Job: keep what the rear left tyre throws up off the deck and the hull of a 20 km/h rover. x is outward from the middle, y rearward from mid-wheelbase, z from the ground.

- Tyre: 483 diameter, axle at y = 405, z = 241.5, between x = 295 and 485. It neither steers nor moves up and down. Keep 20 mm clear.
- Hull side wall: outer face x = 169.5, with three M6 bolt holes at y = 380, 465 and 550, z = 471.
- Two 4 mm support arms at y = 330 and 600 reach from the wall to x = 360. Their top edges rise from z = 497.6 to 512.6.
- The removable deck's edge is above, at x = 283, underside z = 512.
- The tail's skin begins at y = 624.
- Between the wheels the hull bulges out to x = 415. The bulge's rear end, ahead of this tyre, slopes from y = 207 at x = 285.5, z = 513 to y = 130 at x = 415, z = 451.
- Posts and walls should meet the tyre first.
- Nobody stands on it. It must be replaceable. 60 a year.

Nobody stands on it and two arms hold it up, so 3 mm aluminium 5052 will do: light, free of rust where stones chip the paint, and it bends without cracking. It is cut by laser and bent twice, to a 4 mm radius.

The top lies on the arms and so takes their 4.5-degree rise. It passes about 2.5 mm under the deck's edge and clears the crown of the tread by 32 mm. Its outer edge is at x = 476, 9 mm inside the tyre's face, so a wall touches rubber first. Behind, it ends at y = 620, 4 mm short of the tail. But the tyre reaches back to y = 646.5, so mud flung straight up there would pass 26 mm behind the edge and could fall on the deck. The metal can't run on past the tyre, or a post behind would meet it first. So a strip of 4 mm EPDM rubber, a piece of its own, is riveted on top along the rear edge, from x = 287 to 476, clear of the tail's side at x = 283, and reaches from y = 600 back to y = 660. Four 4.8 mm aluminium blind rivets with 14 mm heads hold it, at y = 610, where their tails clear the arm. In reverse a post touches the strip first, but bends it aside and meets the tyre 26 mm before the metal. The metal's outer rear corner passes at knee height, where a square one could cut a leg, so it is rounded to 15 mm.

In front a flap slopes down at about 35 degrees to y = 194. Its foot runs out to x = 473, as the bend does. A foot that ended at x = 379 would let the outer 106 mm of the tyre throw past it, partly onto the hull's bulge; this one lets only the outer 12 mm past, and that flies by outside the bulge. The foot's outer corner stands out past the bulge, so it is rounded to 15 mm too. A post still meets the tyre first, which reaches 30 mm further forward. Mud that leaves the tyre lower will still strike the bulge's end under the flap.

Along the wall a flange is bent down to z = 458, with three 6.6 mm holes. It runs from y = 345 to 585, which leaves 13 mm to each arm, so with the deck off the fender drops into place, and it comes off with three bolts.

The model below is the metal alone, with the holes for the strip's rivets.

The part in CadQuery (millimetres):

```python
"""Rear left fender."""

import math
import cadquery as cq

SKIN_T = 3
TUB_T = 1.5
TUBE = 30
DECK_HALF = 283
FENDER_X, FENDER_Z, FENDER_RISE, FENDER_FOOT_Z = 476, 509.5, 4.5, 458
REAR_FENDER = ((281, 291), (473, 308), (FENDER_X, 620))
REAR_FLAP = ((473, 194, 442.4), (276, 452))  # its foot runs out as far as its bend
CORNER_R = 15  # on both outer corners, which pass at knee height
STRIP_RIVET_X, STRIP_RIVET_Y, STRIP_RIVET_HOLE = (302, 355, 408, 461), 610, 4.9  # for the rubber strip that reaches back to y = 660
OUTRIGGER_Y = ((-540, -267), (330, 600))
FENDER_SCREW_Y, FENDER_SCREW_Z = [(front + 50, (front + rear) / 2, rear - 50) for front, rear in OUTRIGGER_Y], 471
FRAME_X = 153
WALL_IN = FRAME_X + TUBE / 2
WALL_OUT = WALL_IN + TUB_T


def tan(degrees):
    return math.tan(math.radians(degrees))


def facet(a, b, c):
    """The plane through three corners of the hull, facing outward."""
    a, b, c = cq.Vector(a), cq.Vector(b), cq.Vector(c)
    normal = (b - a).cross(c - a)
    return cq.Plane(a, b - a, normal if normal.dot(a - cq.Vector(0, 0, 350)) > 0 else normal * -1)


def spot(plane, x=None, y=None, z=None):
    """The point of a plane that has two given coordinates."""
    known = cq.Vector(x or 0, y or 0, z or 0)
    free = cq.Vector(*(float(v is None) for v in (x, y, z)))
    return known + free * ((plane.origin - known).dot(plane.zDir) / free.dot(plane.zDir))


def trimmed(corners, origin, inward):
    """An outline cut back to the inward side of a line, and the outline's reach along that line."""
    depths = [(p - origin).dot(inward) for p in corners]
    kept = []
    for p, q, u, v in zip(corners, corners[1:] + corners[:1], depths, depths[1:] + depths[:1]):
        if u >= -1e-6:
            kept.append(p)
        if min(u, v) < -1e-6 and max(u, v) > 1e-6:
            kept.append(p + (q - p) * (u / (u - v)))
    return kept, [p for p in kept if abs((p - origin).dot(inward)) < 1e-4]


def plate(corners, normal, t):
    """A flat sheet with its metal behind the outline."""
    return cq.Workplane(obj=cq.Solid.extrudeLinear(cq.Wire.makePolygon(corners, close=True), [], normal * -t))


def folded(t, face, base, flanges, radius):
    """A bent panel from the corners of its facets. The base lies on `face`, with the metal behind it;
    each flange is bent down from it, and its first two corners are its bend line."""
    reach = radius + t
    pieces = []
    for flange in flanges:
        a, b, c = flange[:3]
        line = (b - a).normalized()
        back = face.zDir.cross(line)
        on = ((c - a) - line * (c - a).dot(line)).normalized()
        normal = on.cross(line)
        angle = math.degrees(face.zDir.getAngle(normal))
        set_back = reach * tan(angle / 2)

        base, base_edge = trimmed(base, a + back * set_back, back)
        flange, flange_edge = trimmed(flange, a + on * set_back, on)
        pieces.append(plate(flange, normal, t))

        # the bend runs where both flats have an edge
        spans = [[(p - a).dot(line) for p in edge] for edge in (base_edge, flange_edge)]
        low, high = max(min(s) for s in spans), min(max(s) for s in spans)
        section = cq.Plane(a + back * set_back + line * low, line, back)
        pieces.append(
            cq.Workplane(section)
            .rect(high - low, t, centered=False)
            .revolve(angle, (0, reach, 0), (1, reach, 0))
        )

    panel = plate(base, face.zDir, t)
    for piece in pieces:
        panel = panel.union(piece)
    return panel


FENDER = facet((DECK_HALF, 0, FENDER_Z), (DECK_HALF, 1, FENDER_Z), (DECK_HALF + 1, 0, FENDER_Z + tan(FENDER_RISE)))
inner = ((WALL_OUT, REAR_FENDER[-1][1]), (WALL_OUT, 302), (DECK_HALF - 8, 302))
screws = FENDER_SCREW_Y[1]

top = [spot(FENDER, x, y) for x, y in (*REAR_FENDER, *inner)]
tip, (x, z) = REAR_FLAP
flap = [*top[:2], cq.Vector(tip), spot(facet(*top[:2], tip), x, z=z)]
ends = (screws[-1] + 35, screws[0] - 35)
flange = [*[spot(FENDER, WALL_OUT, y) for y in ends], *[cq.Vector(WALL_OUT, y, FENDER_FOOT_Z) for y in ends[::-1]]]

wing = folded(SKIN_T, FENDER, top, [flap, flange], radius=4)
wing = wing.edges(
    cq.selectors.NearestToPointSelector(top[2].toTuple()) + cq.selectors.NearestToPointSelector(tip)
).fillet(CORNER_R)

screw_holes = (
    cq.Workplane("YZ", origin=(WALL_OUT, 0, 0))
    .pushPoints([(y, FENDER_SCREW_Z) for y in screws])
    .circle(6.6 / 2)
    .extrude(10, both=True)
)
rivet_holes = (
    cq.Workplane(FENDER)
    .pushPoints([FENDER.toLocalCoords(spot(FENDER, x, STRIP_RIVET_Y)).toTuple()[:2] for x in STRIP_RIVET_X])
    .circle(STRIP_RIVET_HOLE / 2)
    .extrude(10, both=True)
)

result = wing.cut(screw_holes).cut(rivet_holes)
```
